- Job: follower at the foot of a trip rod. As a breaker is moved in its cradle, it climbs a fixed ramp and lifts the rod.
- It turns on a stud 8 in diameter, with 7.4 between the rod's face and the stud's head, which is 12 across.
- Ramp: the upright edge of a steel sheet 3 thick, lying 3 to 6 from the rod's face. Slopes of 40°, lift 6.3.
- The breaker's underside is 7.5 below the stud's axis. The follower may not hang below it, since the breaker is set down on the floor.
- Load: allow 50 N.
- Indoors, greased, a few passes a year.
- 3,000 a year.

A plain ring is enough: 14 outside, 8.1 bore, 7 wide.

The outside diameter is set from below. A radius of 7 stays 0.5 inside the breaker's underside, so the roller isn't stood on. A larger roller takes the ramp's corners more gently, so it uses nearly all of that room.

The width leaves 0.4 of end play on the stud and covers the ramp's edge with at least 1 to spare on each side. The bore gives 0.1 of running play.

It bears on a cut sheet edge only 3 wide, and at the ramp's corners on little more than a line across that edge. A case-hardened skin keeps that edge from marking it, so the ring is turned from 16MnCr5, hardened and blackened.

The model, in OpenSCAD:

```openscad
// Racking roller.

$fn = 96;

RACK_ROLLER_D = 14;
length = 7;
bore = 8.1;
edge = 0.3;

// Revolves a ring of diameter d about z and breaks the two outer end edges.
module round_piece(d, length, bore, edge) {
    rotate_extrude()
        polygon([
            [bore / 2, 0],
            [d / 2 - edge, 0],
            [d / 2, edge],
            [d / 2, length - edge],
            [d / 2 - edge, length],
            [bore / 2, length]
        ]);
}

round_piece(RACK_ROLLER_D, length, bore, edge);
```
